Between a plush dog's body and its nodding head there is an open ring, through which a child could see and touch the mechanism. Close it with one piece.

Datum: the point 1.5 mm ahead of the centre of the collar's lower edge, with heights along the neck. At 8 mm the body's neck, which is loose plush, measures 30 mm to each side, pressed in there by the loop of the collar's tag, 33 mm forward and 35 mm back. The collar hides it up to 10 mm. At 19 mm the inside of the head's cloth lies roughly 42 mm out at the front and 44 mm at sides and nape. The head's own edge hangs lower, at 12 mm.

The piece is joined to both. The head nods 6° each way about a cross axis 2 mm above the datum, so its cloth rises and falls by about 4.5 mm at front and nape. The drive is weak and must not feel it. White, soft, 100,000 a year.

I make a trumpet of thin white velour, 1 mm thick, that lies outside the neck at its lower hem and inside the head at its upper one. Both seams are then out of sight, one behind the collar and the other above the head's edge.

The hems are only 11 mm apart in height and 9 to 14 mm apart in width. A deep pleat that would take all the movement has no room. The neck's plush is loose, though, so the fold may simply lift it as the head nods.

Its profile is an S. The cloth keeps to the neck for the first few millimetres, flares most steeply halfway up, and runs almost upright again along the head. So each hem lies flat against the cloth it is sewn to.

The neck is longer than it is wide and the head is wider all round, so a flat ring would pucker. The velour is shaped over a block and trimmed 5 mm outside its two hems. The program draws it without this allowance for the seams.

The part in CadQuery (millimetres):

```python
"""Neck fold. From the body's neck, behind the collar, out to the inside of the head, above its edge; it lifts the loose neck with it as the head nods"""

import math
import cadquery as cq

PLUSH, VELOUR = 1.5, 1  # the cloth is drawn at the outside of its pile, without single hairs
NECK_X, NECK_Y, NECK_MID = 40.5, 35, 1.5  # half length, half width and middle under the collar
NECK = [(-30, -28, 28, -32, 32), (-14, -39, 39, -39, 44), *[(z, -NECK_Y, NECK_Y, NECK_MID - NECK_X, NECK_MID + NECK_X) for z in (-2, 2)],
        (8, -31, 31, -33, 35, 2.5), (16, -31, 31, -33, 35, 2.5), (34, -26, 26, -30, 28, 2.4)]  # it is drawn in behind the collar
NECK_SWELLS = [((4, -34, 3), (10, 12, 8), -2.4)]  # pressed in by the tag's loop
NECK_FOLD, NECK_FLARE = (8, 19), (0, 0, 0.03, 0.08, 0.25, 0.6, 0.9, 1, 1.06)  # its hems, and how far it has flared at even steps
HEAD = [(-48, -19, 19, 23, 66, (2.1, 2.7), 42), (-44, -21.5, 21.5, 21, 71, (2.1, 2.7), 43), (-41, -26, 26, 12, 86, (2.1, 2.7), 46), (-36, -33, 33, 6, 100, (2.1, 2.8), 49),
        (-26, -40, 40, 2, 110, (2.2, 3), 51), (-10, -45, 45, 0, 115, (2.2, 3.1), 52), (51, -47, 47, -1, 115, (2.2, 3.1), 48)]
OCCIPUT = 48
HEAD_SWELLS = [((-14, -40, 24), (24, 16, 16), 2.5), ((-38, -22, 70), (9, 10, 9), -1), ((34, -16, 14), (16, 22, 14), 5)]  # cheeks, eye sockets, scruff


def polar(centre, radius, angle):
    return centre[0] + radius * math.cos(math.radians(angle)), centre[1] + radius * math.sin(math.radians(angle))


def rounded(row, depth):
    """Rows that close an end with a dome."""
    s, u0, u1, v0, v1, top, bottom, mid = row
    u = (u0 + u1) / 2
    return [(s + depth * (1 - math.sqrt(1 - f * f)), u + (u0 - u) * f, u + (u1 - u) * f, mid + (v0 - mid) * f, mid + (v1 - mid) * f, 2 + (top - 2) * f, 2 + (bottom - 2) * f, mid)
            for f in (0.12, 0.25, 0.4, 0.55, 0.7, 0.8, 0.9, 0.96, 0.99, 1)]


def even(rows, count=36):
    """Rows at even steps, on curves that pass through the given ones and never overshoot them."""
    steps = [math.hypot(b[0] - a[0], max(abs(v - u) for u, v in zip(a[1:5], b[1:5]))) for a, b in zip(rows, rows[1:])]
    rates = [[(v - u) / h for u, v in zip(a, b)] for a, b, h in zip(rows, rows[1:], steps)]
    slopes = [rates[0], *([2 * p * q / (p + q) if p * q > 0 else 0 for p, q in zip(a, b)] for a, b in zip(rates, rates[1:])), rates[-1]]
    out = []
    for i in range(count):
        s, k = i * sum(steps) / (count - 1), 0
        while k < len(steps) - 1 and s > steps[k]:
            s, k = s - steps[k], k + 1
        t, h = s / steps[k], steps[k]
        out.append([(1 + 2 * t) * (1 - t) ** 2 * a + t * (1 - t) ** 2 * h * p + t * t * (3 - 2 * t) * b + t * t * (t - 1) * h * q
                    for a, b, p, q in zip(rows[k], rows[k + 1], slopes[k], slopes[k + 1])])
    return out


def section(row, count=32):
    """Points round one row, a superellipse."""
    s, u0, u1, v0, v1, top, bottom, mid = row
    points = []
    for k in range(count):
        c, r = math.cos(math.tau * k / count), math.sin(math.tau * k / count)
        n, high = (top, v1 - mid) if r > 0 else (bottom, mid - v0)
        full = (abs(c) ** n + abs(r) ** n) ** (-1 / n)
        points.append(cq.Vector(s, (u0 + u1) / 2 + (u1 - u0) / 2 * full * c, mid + high * full * r))
    return points


def pushed(rings, height):
    """The rings with each point moved outward by height(point)."""
    out = []
    for i, ring in enumerate(rings):
        behind, ahead = rings[max(i - 1, 0)], rings[min(i + 1, len(rings) - 1)]
        out.append([p + (ring[(k + 1) % len(ring)] - ring[k - 1]).cross(ahead[k] - behind[k]).normalized() * height(p) for k, p in enumerate(ring)])
    return out


def lofted(rings, wall, placed):
    """A smooth solid through rings that follow each other along x, with flat ends."""
    rings = pushed(rings, lambda p: -wall)
    for i in (0, -1):
        level = sum(p.x for p in rings[i]) / len(rings[i])
        rings[i] = [cq.Vector(level, p.y, p.z) for p in rings[i]]
    wires = []
    for ring in rings:
        points = [cq.Vector(*placed(p)) for p in ring]
        edge = cq.Edge.makeSpline(points, periodic=True, parameters=list(range(len(ring) + 1)))
        wires.append(cq.Wire.assembleEdges([edge]))
    return cq.Workplane(obj=cq.Solid.makeLoft(wires))


def body(rows, wall=0, end=0, swells=(), upright=False):
    """A smooth solid through rows along x (u is y, v is z) or upright along z (v is x), closed by a dome of depth end; wall moves its skin inward."""
    def placed(p):
        return (p.z, p.y, p.x) if upright else (p.x, p.y, p.z)

    def swell(p):
        x, y, z = placed(p)
        return sum(high * math.exp(-((x - cx) / rx) ** 2 - ((y - side * cy) / ry) ** 2 - ((z - cz) / rz) ** 2) for (cx, cy, cz), (rx, ry, rz), high in swells for side in (1, -1))

    rows = [(*r[:5], *(n if isinstance(n := r[5] if len(r) > 5 else 2, tuple) else (n, n)), r[6] if len(r) > 6 else (r[3] + r[4]) / 2) for r in rows]
    rows = rows[:-1] + (rounded(rows[-1], -end)[::-1] if end else rows[-1:])
    return lofted(pushed([section(row) for row in even(rows)], swell), wall, placed)


def between(low, high=300):
    """The room between a pair of levels."""
    return cq.Workplane("XY", origin=(0, 0, low)).box(600, 600, high - low, centered=(True, True, False))


def girth(shape, z, count):
    """How far the shape reaches from the z axis at this level, at even steps from +y over +x."""
    outline = shape.intersect(between(z)).faces("<Z").val().outerWire()
    points = [cq.Vector(p.y, p.x, 0) for p in outline.positions([k / 720 for k in range(720)])]
    ways = [(p.normalized(), p.Length) for p in points]
    out = []
    for k in range(count):
        aim = cq.Vector(*polar((0, 0), 1, 360 * k / count), 0)
        out.append(max(ways, key=lambda way: way[0].dot(aim))[1])
    return out


def neck_fold_shape(neck, head, wall=0):
    """A trumpet that lies on the neck at its lower hem, and on the inside of the head at its upper one."""
    low, high = NECK_FOLD
    count = len(neck)
    step = (high - low) / (len(NECK_FLARE) - 3)
    rings = [[cq.Vector(low + (i - 1) * step, *polar((0, 0), (1 - flare) * (a + VELOUR - 0.2) + flare * (b + 0.3), 360 * k / count)) for k, (a, b) in enumerate(zip(neck, head))]
             for i, flare in enumerate(NECK_FLARE)]
    return lofted(rings, wall, lambda p: (p.z, p.y, p.x))


neck = girth(body(NECK, swells=NECK_SWELLS, upright=True), NECK_FOLD[0], 40)
head = girth(body(HEAD, PLUSH, end=OCCIPUT, swells=HEAD_SWELLS), NECK_FOLD[1], 40)

result = (
    neck_fold_shape(neck, head)
    .intersect(between(*NECK_FOLD))
    .cut(neck_fold_shape(neck, head, VELOUR))
)
```
